For seal changes, the customer pulls this front cover off a scroll pump together with its cooling fan, 140 × 140 × 38 mm and 0.44 kg, with holes on a 124.5 mm square. Sizes are from the shaft axis at the seam, left as seen from the motor: the rear cover is 297 mm across, with M5 inserts at 146.5 mm radius, 27.5° above and 32.5° below horizontal, and its left window, up to 118 below the axis, must be closed for 39 mm behind the seam; M5 tray nuts sit at ±39, 147 down, behind a bracket face 22.5 ahead; the scroll reaches 73 ahead; an exhaust pipe 16.2 mm wide stays in place on the left, 49 ahead and 10 up; 4 mm keys reach two valves on the right, 56 ahead, 17 up and 9 down, and a lock screw on the left, 11 behind and 130 down. A snap-on console covers the top of the seam and reaches about 20 ahead; it is lifted off first. No 12 mm finger may touch the fan, jolts reach 3 g, and 3,000 are made yearly.

The cover has to come straight off forward, so everything fixed to the pump must find an open way out. Only the console must go first: its front lip hangs about 5 mm below the cover's edge at the seam, and would catch it. The exhaust pipe gets a 22 mm wide slot that runs to the seam, and a 39 mm tongue behind the seam closes the front end of the rear cover's window and slides out of it.

It is a dome with 3.5 mm walls, 127 mm deep, moulded in flame-retardant PC-ABS and drafted along the shaft. Slides form the side openings: the exhaust slot, two holes of about 9.5 mm for the valve key and one of about 6 mm for the lock screw.

The fan hangs on four posts and starts 77 mm ahead of the seam, 4 mm clear of the scroll. At 3 g it pulls with 0.44 × 29.4 = 13 N. A collar between fan and end wall makes it draw outside air, not warm air from within. The intake has 24 curved slots, 6.5 mm wide, too narrow for the finger.

Each seam boss has a 2.5 mm web, tapped M5, which keeps a waisted screw from falling out during service.

The part in build123d (millimetres):

```python
"""Front cowling. The origin is on the shaft axis at the seam; z points ahead, y up, and x to the left as seen from the motor."""

import math
from functools import cache
from build123d import *

AXIS_Z, JOINT_Y = 170, 300
EXHAUST_S = -49
EXHAUST_UP = 10
EAR_R = 129
SCREW_ANGLES = range(15, 360, 60)
DOWEL_ANGLES = (45, 165)
BALLAST_UP = (-9, 17)
BALLAST_S = -56
WALL = 3.5
DOME = ((148.5, 0), (130, 62), (100, 127))
SKIRT_X = 119
SKIRT_LOW = 161
SKIRT_DRAFT = 0.55
SKIRT_R = 8
FRONT_SKIRT = 26
BADGE_H = 3
BADGE_LOW = 12
BADGE_W = 39
LUG_R, LUG_ANGLES, LUG_D, CHANNEL_D = 146.5, (27.5, 152.5, 212.5, 327.5), 13, 9
LUG_SEAT, LUG_WEB = 9.5, 2.5  # a waisted screw is run through the tapped web of each front lug, and stays in it
WINDOW_Y = (60, 261)
WINDOW_TOP = 52
COWL_SCREW_X = 39
COWL_SCREW_Z = 23
FAN_S, FAN_R, FAN_T, FAN_HOLES, INTAKE_RINGS = -77, 70, 38, 124.5, range(19, 70, 9)
LOCK_Y = 289
LOCK_Z = 40
CUT = Mode.SUBTRACT


def polar(r, angle):
    return r * math.cos(math.radians(angle)), r * math.sin(math.radians(angle))


def circle_of(r, count, start=0):
    return [polar(r, start + 360 * k / count) for k in range(count)]


SCROLL_SCREWS, DOWELS, LUGS = ([polar(r, a) for a in angles] for r, angles in ((EAR_R, SCREW_ANGLES), (EAR_R, DOWEL_ANGLES), (LUG_R, LUG_ANGLES)))
FAN_SCREWS = circle_of(FAN_HOLES / math.sqrt(2), 4, 45)


def outline(*points, mirrored=False):
    """A face through points; a pair of points is an arc through the first to the second. mirrored adds the half beyond x = 0."""
    with BuildSketch() as sketch:
        with BuildLine():
            here = points[0]
            for step in points[1:] if mirrored or points[-1][-1] == here else (*points[1:], here):
                here = (ThreePointArc(here, *step) if isinstance(step[0], tuple) else Line(here, step)) @ 1
            if mirrored:
                mirror(about=Plane.YZ)
        make_face()
    return sketch.face()


def turned(*points):
    """An outline of (radius, z), revolved."""
    with BuildPart() as body:
        with BuildSketch(Plane.XZ):
            add(outline(*points))
        revolve(axis=Axis.Z)
    return body.part


def raised(face, z0, z1, draft=0):
    """A face extruded from z0 to z1, narrowing by draft on the way."""
    with BuildPart() as body:
        extrude(face, abs(z1 - z0), taper=draft)
    return (body.part if body.part.center().Z * (z1 - z0) > 0 else body.part.mirror(Plane.XY)).translate((0, 0, z0))


def pegs(d, z0, z1, places=((0, 0),), draft=0):
    """Round bosses or holes, d across at z0, narrowing by draft toward z1."""
    peg = turned((0, z0), (d / 2, z0), (d / 2 - abs(z1 - z0) * math.tan(math.radians(draft)), z1), (0, z1))
    return [Pos(*place) * peg for place in places]


def oblong(x0, x1, y0, y1, r=0):
    with BuildSketch() as sketch:
        with Locations(((x0 + x1) / 2, (y0 + y1) / 2)):
            RectangleRounded(abs(x1 - x0), abs(y1 - y0), r) if r else Rectangle(abs(x1 - x0), abs(y1 - y0))
    return sketch.face()


def facing(point, way):
    return Plane(point, z_dir=way).location


def barrel(arc, inset=0):
    """The round body of a cowling, inset from its outer face."""
    (r0, _), (r1, z1), (r2, z2) = arc
    off = inset * math.hypot(1, (r0 - r2) / z2)
    return turned((0, 0), (r0 - off, 0), ((r1 - off, z1), (r2 - off + inset * (r1 - r2) / (z2 - z1), z2 - inset)), (0, z2 - inset))


def cowl_body(arc, skirt_l, badge, edge_r, inset):
    """Barrel, skirt and a badge pad on each side; the room (inset > 0) is open below."""
    with BuildPart() as body:
        add(raised(oblong(inset - SKIRT_X, SKIRT_X - inset, -SKIRT_LOW - 3 * inset, 0), 0, skirt_l - inset, SKIRT_DRAFT))
        fillet(body.edges().group_by(Axis.Z)[-1].filter_by(Axis.Y), SKIRT_R - inset)
        drum = barrel(arc, inset)
        add(drum.fillet(edge_r - inset, drum.edges().sort_by(Axis.Z)[-1:]) if edge_r > inset else drum)
        pad = Face(badge.outer_wire().offset_2d(-inset)) if inset else badge
        add(barrel(arc, inset - BADGE_H) & Plane((0, -BADGE_LOW, 0), (0, 1, 0), (1, 0, 0)) * raised(pad, -160, 160))
    return body.part


def side_core(face, plane, surface, deep):
    """What a slide cuts, coming in against the plane's normal: it has the size of face at surface, and goes deep beyond."""
    return plane * raised(Face(face.outer_wire().offset_2d((215 - surface) * math.tan(math.radians(1)))), 215, surface - deep, 1)


@cache
def front_cowling_forms():
    badge = outline((0, -10), (BADGE_W + 2, -10), (BADGE_W, 0), ((25, 22), (0, 30)), mirrored=True)
    end = DOME[2][1]
    with BuildPart() as outer:
        add(cowl_body(DOME, FRONT_SKIRT, badge, 15, 0))
        add(pegs(LUG_D, 0, LUG_SEAT + 5, LUGS, 0.6))
        add(pegs(CHANNEL_D, LUG_SEAT, 60, LUGS, -0.55), mode=CUT)
        add(pegs(6, FRONT_SKIRT, FRONT_SKIRT - 4, [(side * COWL_SCREW_X, COWL_SCREW_Z - AXIS_Z) for side in (-1, 1)], 1), mode=CUT)
        for r in INTAKE_RINGS:
            half = 45 - math.degrees(5 / r)
            with BuildSketch(mode=Mode.PRIVATE) as slot:
                SlotArc(Edge.make_three_point_arc(polar(r, -half), (r, 0), polar(r, half)), 6.5)
            with PolarLocations(0, 4):
                add(raised(slot.face(), end, end - 4, 2), mode=CUT)
    with BuildPart() as room:
        add(cowl_body(DOME, FRONT_SKIRT, badge, 15, WALL))
        add(pegs(LUG_D + 0.4, 0, 60, LUGS, -0.55) + pegs(8.5, FAN_T - FAN_S, end, FAN_SCREWS, -1), mode=CUT)
        add(turned((FAN_R - 1, FAN_T - FAN_S), (FAN_R + 0.8, FAN_T - FAN_S), (FAN_R + 1, end), (FAN_R - 1.2, end)), mode=CUT)  # a collar, so that the fan draws outside air only
        add(pegs(5.8, 0, LUG_SEAT - LUG_WEB, LUGS, 1) + pegs(4.2, LUG_SEAT - LUG_WEB, LUG_SEAT, LUGS, 1) + pegs(2.8, FAN_T - FAN_S, end - 3, FAN_SCREWS))
    low, lock = LOCK_Z - AXIS_Z, LOCK_Y - JOINT_Y
    tongue = raised(oblong(SKIRT_X - WALL, SKIRT_X, -SKIRT_LOW, WINDOW_TOP - AXIS_Z - 0.3), 0, WINDOW_Y[1] - JOINT_Y, SKIRT_DRAFT)  # closes the front end of the rear cover's window
    exhaust = side_core(oblong(EXHAUST_UP - 11, EXHAUST_UP + 11, -12, 11 - EXHAUST_S, 10.5), Plane.YZ, 135, 15)  # open to the seam, so that the exhaust pipe stays in place
    plaque = side_core(oblong(low - 8, low + 6, lock - 23, lock - 5, 1.5), Plane.YZ, SKIRT_X, 0.5)
    keyholes = [facing((side * 112, y, z), (side, 0, 0)) * pegs(d, 0, 100, draft=-1)[0] for side, y, z, d in ((1, low, lock, 5.8), *((-1, y, -BALLAST_S, 9) for y in BALLAST_UP))]
    return outer.part, room.part, tongue, [exhaust, plaque, *keyholes]


def moulding(outer, room, added=(), pierced=()):
    with BuildPart() as shell:
        add(outer)
        add(room, mode=CUT)
        for solid in added:
            add(solid)
        for solid in pierced:
            add(solid, mode=CUT)
    return shell.part


outer, room, tongue, openings = front_cowling_forms()

result = moulding(outer, room, [tongue], openings + pegs(5, 0, LUG_SEAT, LUGS))
```
